Holds a 2 g servo down in its cradle inside a drone. The cradle already places the servo; this part only has to keep it there through crashes and vibration.
- Drone coordinates in mm: x left, y to the tail. z 0 is the top of two screw bosses at (−7.7, −35) and (8.4, −19.7), 3.2 across, for 1.4 x 5 screws.
- Servo: x −4.8 to 10.2, y −38.1 to −22.1, its top at z −0.7. Its height varies a little from one to the next.
- A foam tape, 12 x 11 x 1, lies on top of the servo.
- The servo's shaft leaves toward +x at y −34. The hub on it is 6.1 across, and a gear turns beyond x 12.9.
- The servo pushes back with up to 24 mN·m about its shaft.
- It is put on from above, by hand.
- 50,000 a year.

Since the cradle locates the servo, the clamp need not be precise. It is a flat ABS moulding, 1.2 mm thick, that rests on both bosses and squeezes the 1 mm tape to 0.7 mm. The foam takes up the spread in servo height, where a hard clamp would rattle on one servo and strain the next.

The screws stand at opposite corners, so the plate runs diagonally across the servo and presses on its middle. The reaction of 24 mN·m over some 12 mm of servo lifts with only 2 N, which the plate hardly feels.

Two lips hang 2.3 mm down, so they reach 1.6 mm over the servo's end faces with 0.35 mm to spare on each side. They guide the clamp on while the assembler finds the screws. The lip on the shaft's side starts 4.2 mm behind the shaft, clear of the hub, and the plate ends at x 11.6, inside the gear.

CAD program (OpenSCAD, mm):

```openscad
// Servo clamp.

$fn = 96;

eps = 0.01;
CLEAR_D = 1.7;
TILT_Y = -51.5;
MODULE = 0.5;
GEAR_TEETH = 32;
WHEEL_TEETH = 38;
GEAR_SPAN = MODULE * (GEAR_TEETH + WHEEL_TEETH) / 2;
SERVO_DROP = 4;  // the servo's shaft lies so many degrees below the camera's axis
SERVO_Y = TILT_Y + GEAR_SPAN * cos(SERVO_DROP);
SERVO_W = 8.2;
SERVO_L = 16;
SERVO_H = 15;
SERVO_X = 10.2;
SERVO_MID_Y = SERVO_Y - SERVO_W / 2 + SERVO_L / 2;
CRADLE_XS = [-4.2, 8.4];
TAPE_ROOM = 0.7;
CLAMP_T = 1.2;
CLAMP_SCREWS = [[-7.7, -35], [CRADLE_XS[1], -19.7]];

module holes(places, z0, z1, d) {
    for (p = places)
        translate([p[0], p[1], z0 - eps])
            cylinder(d = d, h = z1 - z0 + 2 * eps);
}

module block(xs, ys, zs) {
    translate([xs[0], ys[0], zs[0]])
        cube([xs[1] - xs[0], ys[1] - ys[0], zs[1] - zs[0]]);
}

// rounds outer and inner corners alike
module rounded(r) {
    offset(r = r) offset(delta = -r)
        offset(r = -r) offset(delta = r)
            children();
}

module servo_clamp() {
    left = SERVO_X + 0.35;
    right = SERVO_X - SERVO_H - 0.35;
    back = SERVO_MID_Y + SERVO_L / 2;
    x0 = CLAMP_SCREWS[0][0];
    y0 = CLAMP_SCREWS[0][1];
    x1 = CLAMP_SCREWS[1][0];
    y1 = CLAMP_SCREWS[1][1];

    difference() {
        union() {
            linear_extrude(CLAMP_T)
                rounded(1)
                    polygon([
                        [x0 - 2.4, y0 - 2.4],
                        [left + 1, y0 - 2.4],
                        [left + 1, back - 2],
                        [x1 + 2.2, y1 + 2.4],
                        [x1 - 2.4, y1 + 2.4],
                        [right - 1, back - 1],
                        [right - 1, y0 + 5],
                        [x0 - 2.4, y0 + 2.4]
                    ]);
            // lips guide it onto the servo
            block([left, left + 1], [SERVO_Y + 4.2, back - 3], [-1.6 - TAPE_ROOM, eps]);
            block([right - 1, right], [y0 + 5.6, back - 2], [-1.6 - TAPE_ROOM, eps]);
        }
        holes(CLAMP_SCREWS, 0, CLAMP_T, CLEAR_D);
    }
}

servo_clamp();
```
